A corrugated hose comes down over a robot's wrist to a connection block at the tool. Its last clamp needs a support on the block's side.

Measured from the middle between the two screws on the block:
- Block: upright pad, 64 mm wide; two M8 threads, 36 mm apart, level with each other. The pad ends 26 mm above them.
- Hose clamp: foot 136 x 40 mm, two M8 screws 112 mm apart across the hose. The centre of its seat lies 96 mm up and 83 mm out, leaning outward 50° from upright.
- That seat faces outward and down, and the hose's centre is 48 mm off it, on that side. It pulls with up to 180 N in any direction as the wrist moves.
- Other hoses may rub against it.

One per robot, 100 a year.

The clamp's seat leans 50° from the pad, so a single 50° bend in a flat strip connects them. It is laser-cut from 8 mm S235, bent, drilled in a jig, tumbled so that edges don't cut hoses, and powder-coated.

The root is 64 mm wide like the pad and has two clear holes for M8. Above the bend the leg widens to 136 mm, the full length of the clamp's foot. It stays narrow at first, which saves weight.

The clamp's M8 screws go into threads in the sheet itself; 8 mm gives one diameter of thread, so no loose nuts are needed behind a leaning plate.

The hose's centre is about 128 mm from the root's screws. 180 N there gives 23 N m, and on the 46 x 8 mm left beside the screw holes that is 47 MPa, low enough for a load that changes with every move.

The part in build123d (millimetres):

```python
"""Hose holder. X points up and Z out from the block; the origin lies in the plane of the pad's face, 28 above the middle between its two screws and so 2 above the pad's end."""

import math
from collections import namedtuple
from build123d import *

PITCH = {3: 0.5, 4: 0.7, 5: 0.8, 6: 1, 8: 1.25, 10: 1.5, 12: 1.75, 16: 2, 18: 1, 20: 2.5, 22: 1.5, 24: 3}
CLEAR = {3: 3.4, 4: 4.5, 5: 5.5, 6: 6.6, 8: 9, 10: 11, 12: 13.5, 16: 17.5, 20: 22, 24: 25}  # ISO 273
SINK = {5: 10, 6: 11, 8: 14, 10: 18, 12: 20, 16: 26, 20: 33}  # counterbores for ISO 4762 heads
UP, DOWN = (Align.CENTER, Align.CENTER, Align.MIN), (Align.CENTER, Align.CENTER, Align.MAX)
LEAD_IN = 0.8
Holes = namedtuple("Holes", "name at points d depth kind through sink pitch", defaults=("drill", True, None, 0))


def polar(radius, angle, x=0, y=0):
    return (x + radius * math.cos(math.radians(angle)), y + radius * math.sin(math.radians(angle)))


def pair(x, y=0):
    return [(x, y), (-x, -y)]


def tapped(name, at, points, d, depth, through=False, pitch=None):
    return Holes(name, at, points, d, depth, "tap", through, pitch=pitch or PITCH[d])


def bolted(name, at, points, d, depth, sunk=0):
    return Holes(name, at, points, CLEAR[d], depth, sink=(SINK[d], sunk) if sunk else None)


CENTRE = [(0, 0)]
CLAMP_HOLES = pair(0, 56)
BEND = 1.2
HOLDER_SHEET = 8
HOLDER_TILT = 50
HOLDER_ROOT = 43
HOLDER_SIDE = [(0, 32), (30, 32), (72, 68), (116, 68)]  # half the outline of its slanted leg
HOLDER_BEND = (BEND + 1) * HOLDER_SHEET
HOLDER_LEG = Pos(0, 0, HOLDER_BEND) * Rot(0, -HOLDER_TILT, 0) * Pos(0, 0, -HOLDER_BEND)
TOOL_CLAMP = HOLDER_LEG * Pos(94, 0, HOLDER_SHEET)
HOLDER_SCREWS = bolted("stator screws", Pos(-28, 0, HOLDER_SHEET), pair(0, 18), 8, HOLDER_SHEET)
HOLDER_CUTS = [HOLDER_SCREWS, tapped("clamp screws", TOOL_CLAMP, CLAMP_HOLES, 8, HOLDER_SHEET, True)]


def tangents(circles):
    """For each circle of a band laid anticlockwise round them all: the angles at which the band meets and leaves it.
    One with a negative radius presses on the band from outside."""
    leave = [
        math.degrees(math.atan2(v - y, u - x) - math.acos((r - s) / math.hypot(u - x, v - y)))
        for (x, y, r), (u, v, s) in zip(circles, circles[1:] + circles[:1])
    ]
    return [(a, a + (b - a) % 360 - 360 * (r < 0)) for a, b, (*_, r) in zip(leave[-1:] + leave[:-1], leave, circles)]


def band(circles):
    """The sketch inside a band laid round circles (x, y, r)."""
    with BuildSketch() as sketch:
        if len(circles) == 1:
            with Locations(circles[0][:2]):
                Circle(circles[0][2])
        else:
            arcs = [[polar(r, t, x, y) for t in (a, (a + b) / 2, b)] for (x, y, r), (a, b) in zip(circles, tangents(circles))]
            with BuildLine():
                for arc, following in zip(arcs, arcs[1:] + arcs[:1]):
                    ThreePointArc(*arc)
                    Line(arc[2], following[0])
            make_face()
    return sketch.sketch


def outline(points):
    """The sketch of a polygon; a third number rounds that corner."""
    with BuildSketch() as sketch:
        with BuildLine():
            Polyline(*[p[:2] for p in points], close=True)
        make_face()
        for x, y, radius in (p for p in points if len(p) > 2):
            fillet(sketch.vertices().sort_by_distance((x, y, 0))[0], radius)
    return sketch.sketch


def raised(sketch, at, height, taper=0, mode=Mode.ADD):
    """Extrudes a sketch from the plane at."""
    return extrude(at * sketch, height, dir=Plane(at).z_dir, taper=taper, mode=mode)


def turned(profile, at=Pos(), mode=Mode.ADD):
    """Revolves a profile (r, z) about the Z of at."""
    return revolve(at * Location(Plane.XZ) * outline(profile), Axis(at.position, Plane(at).z_dir), mode=mode)


def rod(radius, start, end, at=Pos(), points=CENTRE, mode=Mode.ADD):
    with Locations(*[at * Pos(x, y, start) for x, y in points]):
        Cylinder(radius, end - start, align=UP, mode=mode)


def bore(radius, start, end, at=Pos(), points=CENTRE):
    rod(radius, start, end, at, points, Mode.SUBTRACT)


def block(x, y, z, mode=Mode.ADD):
    """A box between three pairs of limits."""
    with Locations((sum(x) / 2, sum(y) / 2, sum(z) / 2)):
        Box(x[1] - x[0], y[1] - y[0], z[1] - z[0], mode=mode)


def machine(cuts):
    """Takes pockets and holes out of the piece."""
    for cut in cuts:
        if isinstance(cut, Holes):
            if cut.kind == "tap" and not cut.through:
                bore((cut.d - cut.pitch) / 2, -cut.depth - 2 * cut.pitch, 0, cut.at, cut.points)
            bore(cut.d / 2, -cut.depth - 0.5 * cut.through, 0.5, cut.at, cut.points)
            if cut.sink and cut.sink[1]:
                bore(cut.sink[0] / 2, -cut.sink[1], 0.5, cut.at, cut.points)
            elif cut.sink:
                with Locations(*[cut.at * Pos(x, y) for x, y in cut.points]):
                    Cone(1, cut.sink[0] / 2, cut.sink[0] / 2 - 1, align=DOWN, mode=Mode.SUBTRACT)
        elif cut.island:
            turned([(cut.island, 0), (cut.circles[0][2], 0), (cut.circles[0][2], cut.height), (cut.island, cut.height)], cut.at, Mode.SUBTRACT)
        elif cut.seat:
            r, h = cut.circles[0][2], cut.height
            turned([(0, 0), (r, 0), (r, h - LEAD_IN), (r + LEAD_IN + 0.2, h + 0.2), (0, h + 0.2)], cut.at, Mode.SUBTRACT)
        else:
            raised(band(cut.circles), cut.at, cut.height + 0.2, mode=Mode.SUBTRACT)


half = HOLDER_SIDE[0][1]
with BuildPart() as holder:
    block((-HOLDER_ROOT, 0), (-half, half), (0, HOLDER_SHEET))
    revolve(holder.faces().sort_by(Axis.X)[-1], Axis((0, 0, HOLDER_BEND), (0, -1, 0)), HOLDER_TILT)
    raised(outline([(x, -y) for x, y in HOLDER_SIDE] + HOLDER_SIDE[::-1]), HOLDER_LEG, HOLDER_SHEET)
    machine(HOLDER_CUTS)

result = holder.part
```
